Housing for a lidar at each corner of a robot's deck; two of the four corners carry no lidar and get a blind cap.
- Datum: lidar axis at (0, 0), deck surface z = 0, x and y pointing to the deck's outer edges.
- Lidar: foot 58 in diameter up to z = 15, head 50 in diameter up to z = 37. The head must see out above z = 22.
- Deck: 4 thick, with edges at x = 59 and y = 57 and a rounded corner. Screws come up from below at (30, -30) and (-30, 30), 2.9 mm tapping.
- A countersunk deck screw, head 9 across, sits near (39, 37) and must stay reachable. At the two front corners so must a second one, at (-41, 50) on the right and (50, -41) on the left. All are driven after the pods are on the deck.
- Loads: knocks and leaning hands. Indoors, dripping water.
- 1,600 a year, all alike.

At 1,600 alike a year a mould pays, and ABS gives a tough, clean surface. The roof is 2.5 thick, and the sides are 2.6 to 3.1.

The pod is 20 high, which keeps it below the lidar's view. Its roof clears the lidar's foot by 2.5, and a hole of 53 leaves 1.5 round the head, so a knock on the pod doesn't reach the sensor. The same hole takes the blind cap.

The plan is 90 square at the foot and 70 at the top. The sloping sides shed knocks and release from the mould. The outer corner has a radius of 44: it follows the deck's corner and passes the countersunk screw there with about 3.6 to spare.

The second screw at the front corners sets the foot's size. With a foot of 92 square, the corner of radius 8 would come within 4.37 of that screw's axis, and so cover the edge of its head by 0.13. A foot of 90 square leaves 1.1 beside that head.

Two posts inside take the screws from below, so none shows. Round the foot runs an upright land, 1.2 high. The mould's gate enters there from the side, and the face that stands on the deck stays flat. A fine groove runs round the roof, and one corner has a small notch at the foot.

The part in build123d (millimetres):

```python
"""Pod."""

import functools
import math
from build123d import *

DRAFT = math.tan(math.radians(0.6))  # upright walls lean for the mould
POD_FOOT = 90  # leaves 1.1 beside the head of the second deck screw at the front corners
POD_TOP = 70
POD_H = 20
POD_WALL = 2.5
POD_EYE_D, POD_SCREW = 53, 30
POD_LAND = 1.2  # an upright land round the foot takes the gate, off the face that stands on the deck
UP = (Align.CENTER, Align.CENTER, Align.MIN)
DOWN = (Align.CENTER, Align.CENTER, Align.MAX)


def outline(points):
    """A closed sketch. A third number rounds that corner or, if negative, chamfers it."""
    with BuildSketch() as sketch:
        area = sum(a[0] * b[1] - a[1] * b[0] for a, b in zip(points, points[1:] + points[:1]))
        Polygon(*[p[:2] for p in (points if area > 0 else points[::-1])], align=None)
        for x, y, size in (p for p in points if len(p) > 2):
            corner = sketch.vertices().sort_by_distance((x, y, 0))[0]
            fillet(corner, size) if size > 0 else chamfer(corner, -size)
    return sketch.sketch


def above(z):
    return Plane.XY.offset(z)


def below(z):
    return Plane((0, 0, z), x_dir=(1, 0, 0), z_dir=(0, 0, -1))


def spots(plane, points):
    return [plane.location * Pos(*point) for point in points]


def holes(plane, points, d, depth):
    with Locations(*spots(plane, points)):
        Cylinder(d / 2, depth, align=DOWN, mode=Mode.SUBTRACT)


def bosses(plane, points, d, height):
    """Round bosses that rise from a plane, with draft."""
    with Locations(*spots(plane, points)):
        Cone(d / 2, d / 2 - 2 * DRAFT * height, height, align=UP)


def mirrored(half):
    """The points of one half of an outline, and their mirror images across x = 0."""
    return half + [(-p[0], *p[1:]) for p in half[::-1]]


POD_SCREWS = [(POD_SCREW, -POD_SCREW), (-POD_SCREW, POD_SCREW)]


def pod_outline(size):
    """Square, with a wide round at the deck's corner and another opposite it."""
    half, shrink = size / 2, (POD_FOOT - size) / 2
    return outline([(half, half, half - 1), (-half, half, 8 - shrink / 3), (-half, -half, half - 11), (half, -half, 8 - shrink / 3)])


def pod_room():
    """The hollow of the pod."""
    lean = (POD_FOOT - POD_TOP) / POD_H
    with BuildPart() as room:
        loft([pod_outline(POD_FOOT - 2.3 * POD_WALL), above(POD_H - POD_WALL) * pod_outline(POD_TOP + (lean - 2.3) * POD_WALL)], ruled=True)
        fillet(room.faces().sort_by(Axis.Z)[-1].edges(), POD_WALL / 2)
    return room.part


def pod_notch():
    with BuildPart() as notch:
        plane = Plane((-POD_FOOT * 0.37, -POD_FOOT * 0.37, 0), x_dir=(1, -1, 0), z_dir=(-1, -1, 0))
        extrude(plane * outline(mirrored([(3.5, -1), (3, 5, 2.5)])), 7, both=True)
    return notch.part


@functools.cache
def make_pod():
    with BuildPart() as pod:
        loft([pod_outline(POD_FOOT), above(POD_LAND) * pod_outline(POD_FOOT - 0.05), above(POD_H) * pod_outline(POD_TOP)], ruled=True)
        fillet(pod.faces().sort_by(Axis.Z)[-1].edges(), 1)
        add(pod_room(), mode=Mode.SUBTRACT)
        seam = pod_outline(POD_TOP - 5).face().cut(pod_outline(POD_TOP - 7).face())
        extrude(above(POD_H) * seam, -0.5, mode=Mode.SUBTRACT)
        holes(above(POD_H), [(0, 0)], POD_EYE_D, POD_WALL)
        bosses(below(POD_H - 1), [(x, -y) for x, y in POD_SCREWS], 6.5, POD_H - 1)
        with Locations(*POD_SCREWS):
            Cone(1.25, 1.05, POD_H - POD_WALL, align=UP, mode=Mode.SUBTRACT)
        add(pod_notch(), mode=Mode.SUBTRACT)
    return pod.part


result = make_pod()
```
